- Gives the rear end of a laminated motor stator an accurate seat for the shield that carries the rear bearing.
- Datum: stator axis and the stack's rear face; angles from +x.
- Stack: 108 mm square, corners R12. Its yoke's inner walls lie 44 mm from the axis, with the corners at 45° and 225° filled in by a diagonal that starts 33 mm along each wall. Magnets and iron pole shoes lie inside these walls and must not be bridged by steel.
- The pole bore, 71.4 mm, is the reference for concentricity. The rotor runs in it with a 0.7 mm gap.
- Shield: four lips, 74 mm wide and 3.5 mm high, form a square socket of 106.08 mm.
- Four M5 rods pass through on a 119 mm circle at 45, 125, 225 and 305°.
- Load: rod tension, and about 100 N sideways from the bearing.
- Needed: 3,000 a year.

Stacked sheets cannot give a true face, so a solid plate is welded to them and machined afterwards. The stator then sits on a mandrel in its pole bore, and face, register and holes are all cut from that one reference.

S235 welds readily to the stack. A laser cuts the blank, which is faced to 6 mm and needs no press tool at this volume.

The first 2 mm keep the stack's 108 mm outline and take the weld. Above them the plate is cut to a 106 mm square with R11 corners. This register is 4 mm deep, so the 3.5 mm lips never bottom on the rim, and it leaves them 0.08 mm of play.

The window follows the yoke's inner walls at 44 mm, with the same two corners filled, so the plate does not link yoke and pole shoes. The rod holes are 5.5 mm, with a small lead-in at the outer face.

The model, in CadQuery:

```python
"""Stator end plate. Welded to the stack's rear end; face, register and holes are then cut with the stator on a mandrel in its pole bore."""

import math
import cadquery as cq

CORNER_R = 12
CLEAR = {3: 3.4, 4: 4.5, 5: 5.5}
STATOR = 108
END_PLATE, END_PLATE_R, END_PLATE_T, END_PLATE_RIM = 106, 11, 6, 2  # the register is cut from the pole bore; the rim behind it takes the weld
YOKE_IN = 44
GUSSET = 33
ROD_D = 5
ROD_SINK = 0.4
ROD_CIRCLE = 119
ROD_ANGLES = (45, 125, 225, 305)


def polar(radius, angle):
    return radius * math.cos(math.radians(angle)), radius * math.sin(math.radians(angle))


RODS = [polar(ROD_CIRCLE / 2, a) for a in ROD_ANGLES]


def end_plate_window():
    half = [(YOKE_IN, GUSSET), (GUSSET, YOKE_IN), (-YOKE_IN, YOKE_IN)]
    points = half + [(-x, -y) for x, y in half]
    return cq.Workplane("XY").polyline(points).close().extrude(END_PLATE_T).edges("|Z").fillet(3)


rim = cq.Workplane("XY").rect(STATOR, STATOR).extrude(END_PLATE_RIM).edges("|Z").fillet(CORNER_R)
register = cq.Workplane("XY").rect(END_PLATE, END_PLATE).extrude(END_PLATE_T).edges("|Z").fillet(END_PLATE_R)

plate = (
    rim.union(register)
    .cut(end_plate_window())
    .faces(">Z")
    .workplane(origin=(0, 0, END_PLATE_T))
    .pushPoints(RODS)
    .cskHole(CLEAR[ROD_D], CLEAR[ROD_D] + 2 * ROD_SINK, 90)  # clearance holes with a lead-in for the rod
)

result = plate
```
